Design the seat that stops a flight battery from sliding on top of a quadcopter. It lies on a flat plate and stays there when the pack is changed.

Measure from the centre of thrust, y toward the tail. Stay within 18 mm of the centre line and between y = −85 and y = 65. Button-head screws, 5.7 mm across and 1.65 mm high, stand on the plate at (±14, −72.7) and (±14, 15). They must stay reachable, and the pack must not rest on them. A 20 mm strap comes up on both sides around y = −23.

At full throttle the pack presses down with 55 N. Expect dust, grass and many pack changes. Every gram counts. Volume: 3,000 a year.

Grip and a little give point to rubber, and a flat shape can be die-cut from sheet and stuck down. A thickness of 2 mm puts the pack 0.35 mm above the 1.65 mm screw heads before the rubber is squeezed.

The pad is about 141 mm long and up to 34.8 mm wide, which supports most of a pack's length. Its outline steps in around the rear screw heads and slopes past the front ones, so a key reaches all four with the pad in place. Beside the strap it narrows to 31.6 mm.

A long cross, four slots and two chevrons are cut out, which saves about 3 g. Roughly 30 cm² of rubber is left, so 55 N makes only 0.02 MPa. The cut-outs' corners have a 0.6 mm radius, which keeps tears from starting there.

The part in FreeCAD (millimetres):

```python
"""Battery pad."""

import math

import FreeCAD as App
import Part
from FreeCAD import Vector

PAD_T = 2
PAD_EDGE = [(0, -80), (9.7, -72), (17, -64.5), (17.2, -33), (15.8, -31), (15.8, -15), (17.3, -13), (17.4, 10), (10.6, 11.5), (10.6, 18.5), (17.4, 20), (16.8, 46), (0, 61)]  # open beside the screw heads
PAD_CROSS = [(0, -67), (3.4, -63.5), (3.4, -39), (7, -35.5), (7, -5.5), (3.4, -1), (3.4, 19), (0, 21)]
PAD_SLOTS = [[(13.6, 36.5), (7.6, 42), (7.6, 22.5), (10.9, 22.5), (10.9, 32)], [(13.7, -41), (7.8, -45), (7.8, -62), (11.1, -61), (11.1, -49)]]
CHEVRON_Y, CHEVRON_W, CHEVRON_RISE, CHEVRON_T, PAD_CORNER = (31.5, 40), 3.6, 3, 4.2, 0.6


def outline(points, radius):
    """A polygon with rounded corners."""
    corners = [Vector(x, y, 0) for x, y in points]
    arcs = []
    for before, corner, after in zip([corners[-1], *corners[:-1]], corners, [*corners[1:], corners[0]]):
        back = (before - corner).normalize()
        ahead = (after - corner).normalize()
        half_angle = back.getAngle(ahead) / 2
        setback = radius / math.tan(half_angle)
        middle = (back + ahead).normalize() * (radius / math.sin(half_angle) - radius)
        arcs.append((corner + back * setback, corner + middle, corner + ahead * setback))
    edges = []
    for arc, following in zip(arcs, [*arcs[1:], arcs[0]]):
        edges.append(Part.Arc(*arc).toShape())
        edges.append(Part.LineSegment(arc[2], following[0]).toShape())
    return Part.Face(Part.Wire(edges))


def both_sides(half):
    """A right half outline, completed by its mirror image."""
    return [*half, *((-x, y) for x, y in half[::-1] if x)]


def pad_holes():
    chevrons = [both_sides([(0, y + CHEVRON_RISE), (CHEVRON_W, y), (CHEVRON_W, y + CHEVRON_T), (0, y + CHEVRON_RISE + CHEVRON_T)]) for y in CHEVRON_Y]
    return [both_sides(PAD_CROSS), *([(side * x, y) for x, y in slot] for slot in PAD_SLOTS for side in (-1, 1)), *chevrons]


part = outline(both_sides(PAD_EDGE), PAD_CORNER).extrude(Vector(0, 0, PAD_T))
for hole in pad_holes():
    part = part.cut(outline(hole, PAD_CORNER).extrude(Vector(0, 0, PAD_T)))

result = part
Part.show(result)
```
